A two-finger gripper's body is split down its middle. This half receives the whole mechanism on the bench before the other half closes it.

Datum: split plane, y = 0; z = 0 at the robot's flange, body toward −z; x is the opening direction.
- Top: slides over a mounting block 63.8 x 51.9 mm, 12 mm high, corner radius 4 mm, with an O-ring round it. The block's back has M4 threads at x = ±7, z = −7.
- Motor: 40 mm across, on a plate 67.8 x 52 x 8 mm whose top is at z = −52. Thrust 1,500 N downward.
- Circuit board: 52 x 34 mm, screws at x = ±18.5, z = −34.
- Pivots on 4 mm pins, 40 mm long: cranks 12 mm thick at (±25, −83), links 4 mm thick at (±28, −102) and 22 mm thick at (±12, −111). Links swing out at both sides.
- A yoke 29.8 mm deep slides between; its nose must stop at z = −122.
- Crank pivots carry 1.4 kN, shared by both halves.
- Splashed, above food. 50 a year.

With all pockets open at the split face, this half can be milled from a 6061-T6 block and loaded from the front. It is anodised.

The upper room is 64 by 52 mm across both halves, with an 8 mm rear wall and a lead-in for the mounting block's O-ring. Below it, a cross slot takes the motor plate. The plate rests on a ledge 11 mm deep in each half; 1,500 N over about 1,490 mm² is 1 MPa.

The link slot is 30 mm wide in total and open at both sides. Small bosses rise from its floor to each link's thickness, with 0.1 mm of play. The pin holes are 3.98 mm, so each pin is pressed in here once its link is laid in place. The holes are blind, which keeps water out. The crank pins bear on about 13.4 mm: 700 / (4 × 13.4) = 13 MPa.

A spine 8 mm wide ends at z = −122 and stops the yoke. Five M3 screws close the body, and two M4 holes reach the mounting block, all from the rear.

The model, in FreeCAD:

```python
"""Gripper rear half. Split face at z = 0, the body below it; y is the gripper's z. The screws go in from the rear."""

import FreeCAD as App
import Part
from FreeCAD import Vector
import math

PITCH = {2.5: 0.45, 3: 0.5, 4: 0.7, 5: 0.8, 6: 1, 8: 1.25, 10: 1, 12: 1, 20: 1.5, 22: 1}
CLEAR = {2.5: 2.9, 3: 3.4, 4: 4.5, 5: 5.5, 6: 6.6, 8: 9}
LEAD_IN = 0.5
BODY_W, BODY_D, BODY_R, BODY_WAIST, BODY_H, BODY_TIP = 95, 68, 22, 60, 142, 50
ROOM_W = 64
ROOM_D = 52
LEDGE_W = 76
LEDGE_H = 8
SLOT_W = 30
SPINE_W = 8
SPINE_TOP = 122
ROOM_R = 4
ROOM_LEAD_IN = 0.8
CRANK_AT = (25, -83)
INNER_AT = (12, -111)
MID_AT = (28, -102)
PIN = 4
EYE = 10
PLAY = 0.1
PIN_TIGHT = 3.98
CRANK_BUSH_L = 6
CRANK_T = 2 * CRANK_BUSH_L
MID_T = 4
LINK_W = 22
CASE_SCREWS, CASE_SEAT = [(x, z) for x in (-36, 36) for z in (-20, -44)] + [(0, -132)], 26
ADAPTER_SCREWS = [(-7, -7), (7, -7)]
ADAPTER_SEAT = 29
GRIPPER_BOARD_Z = -32
GRIPPER_BOARD_HOLES = [(-18.5, -2), (18.5, -2)]
GRIPPER_BOARD_POST = 2
DOWN = Vector(0, 0, -1)


def tapped(d, depth, points, z):
    """Blind threads down from z, with the tap drill three pitches deeper."""
    return bored(d, depth, points, z) + bored(d - PITCH[d], depth + 3 * PITCH[d], points, z)


def bored(d, depth, points, z=0):
    return [Part.makeCylinder(d / 2, depth, Vector(x, y, z), DOWN) for x, y in points]


BOSSES = [(CRANK_AT, CRANK_T), (MID_AT, MID_T), (INNER_AT, LINK_W)]
PIN_LENGTH = 40


def both(point):
    return [point, (-point[0], point[1])]


def rounded_rectangle(width, height, radius, y=0):
    """Wire in the XY plane, centred on (0, y)."""
    a, b = width / 2 - radius, height / 2 - radius
    corners = [(a, b, 0), (-a, b, 90), (-a, -b, 180), (a, -b, 270)]
    arcs = []
    for cx, cy, start in corners:
        points = []
        for angle in (start, start + 45, start + 90):
            t = math.radians(angle)
            points.append(Vector(cx + radius * math.cos(t), y + cy + radius * math.sin(t), 0))
        arcs.append(points)
    edges = []
    for i, points in enumerate(arcs):
        edges.append(Part.Arc(*points).toShape())
        edges.append(Part.LineSegment(points[2], arcs[(i + 1) % 4][0]).toShape())
    return Part.Wire(edges)


def across(wire, depth=0):
    """Stand an XY wire up across the body, at y = -depth."""
    place = App.Placement(Vector(0, -depth, 0), App.Rotation(Vector(1, 0, 0), 90))
    return wire.transformed(place.toMatrix())


def half_outline():
    points = [(BODY_W / 2, 0), (-BODY_W / 2, 0), (-BODY_W / 2, -BODY_WAIST), (-BODY_TIP / 2, -BODY_H), (BODY_TIP / 2, -BODY_H), (BODY_W / 2, -BODY_WAIST)]
    return Part.Face(Part.makePolygon([Vector(x, y, 0) for x, y in points + points[:1]]))


def room_section(more=0, depth=0):
    """Across the motor's room; the adapter's O-ring follows its corners."""
    return across(rounded_rectangle(ROOM_W + 2 * more, ROOM_D + 2 * more, ROOM_R + more), depth)


def motor_ledge():
    r = LEDGE_H / 2
    x = LEDGE_W / 2 - r
    y = r - BODY_WAIST
    return Part.Face(Part.Wire([
        Part.LineSegment(Vector(-x, y - r, 0), Vector(x, y - r, 0)).toShape(),
        Part.Arc(Vector(x, y - r, 0), Vector(x + r, y, 0), Vector(x, y + r, 0)).toShape(),
        Part.LineSegment(Vector(x, y + r, 0), Vector(-x, y + r, 0)).toShape(),
        Part.Arc(Vector(-x, y + r, 0), Vector(-x - r, y, 0), Vector(-x, y - r, 0)).toShape(),
    ]))


def link_slot():
    """It runs up into the ledge's round ends, which so leave no knife edge over the cranks."""
    down = Vector(0, 0, -SLOT_W / 2)
    width, height = BODY_W + 30, BODY_H - BODY_WAIST + 15
    slot = Part.makeBox(width, height, SLOT_W / 2, Vector(-width / 2, -BODY_WAIST - height, -SLOT_W / 2))
    top = rounded_rectangle(LEDGE_W, 4 * LEDGE_H, LEDGE_H / 2, LEDGE_H - BODY_WAIST - 2 * LEDGE_H)
    spine = rounded_rectangle(SPINE_W, 2 * BODY_H, SPINE_W / 2 - 0.5, -SPINE_TOP - BODY_H)
    slot = slot.fuse(Part.Face(top).extrude(down)).removeSplitter()
    return slot.cut(Part.Face(spine).extrude(down))


def pin_depth():
    """The pins are pressed home in the rear half."""
    return PIN_LENGTH / 2


half = Part.Face(across(rounded_rectangle(BODY_W, BODY_D, BODY_R))).extrude(Vector(0, -BODY_H, 0))
half = half.common(half_outline().extrude(Vector(0, 0, -BODY_D)))
half = half.cut(Part.Face(room_section()).extrude(Vector(0, -(BODY_WAIST - LEDGE_H / 2), 0)))
half = half.cut(Part.makeLoft([room_section(ROOM_LEAD_IN), room_section(0, ROOM_LEAD_IN)], True, True))
half = half.cut(motor_ledge().extrude(Vector(0, 0, -ROOM_D / 2)))
half = half.cut(link_slot()).removeSplitter()

for pivot, width in BOSSES:
    top = -width / 2 - PLAY
    hole_r, sink_r = PIN_TIGHT / 2, PIN / 2 + LEAD_IN
    for x, y in both(pivot):
        half = half.fuse(Part.makeCylinder(EYE / 2 - 0.5, (SLOT_W - width) / 2 - PLAY, Vector(x, y, -SLOT_W / 2)))
        half = half.cut(Part.makeCylinder(hole_r, pin_depth() - width / 2 - PLAY + (width / 2 + PLAY) + top, Vector(x, y, top), DOWN))
        half = half.cut(Part.makeCone(sink_r, hole_r, sink_r - hole_r, Vector(x, y, top), DOWN))

for holes in (
    bored(CLEAR[3], BODY_D, CASE_SCREWS),
    bored(6, BODY_D, CASE_SCREWS, -CASE_SEAT),
    bored(CLEAR[4], BODY_D, ADAPTER_SCREWS),
    bored(8, BODY_D, ADAPTER_SCREWS, -ADAPTER_SEAT),
):
    half = half.cut(holes)

board_holes = [(x, GRIPPER_BOARD_Z + z) for x, z in GRIPPER_BOARD_HOLES]
for x, y in board_holes:
    half = half.fuse(Part.makeCylinder(2.75, GRIPPER_BOARD_POST, Vector(x, y, -ROOM_D / 2)))
half = half.cut(tapped(2.5, 5.5, board_holes, GRIPPER_BOARD_POST - ROOM_D / 2))

result = half.removeSplitter()
Part.show(result)
```
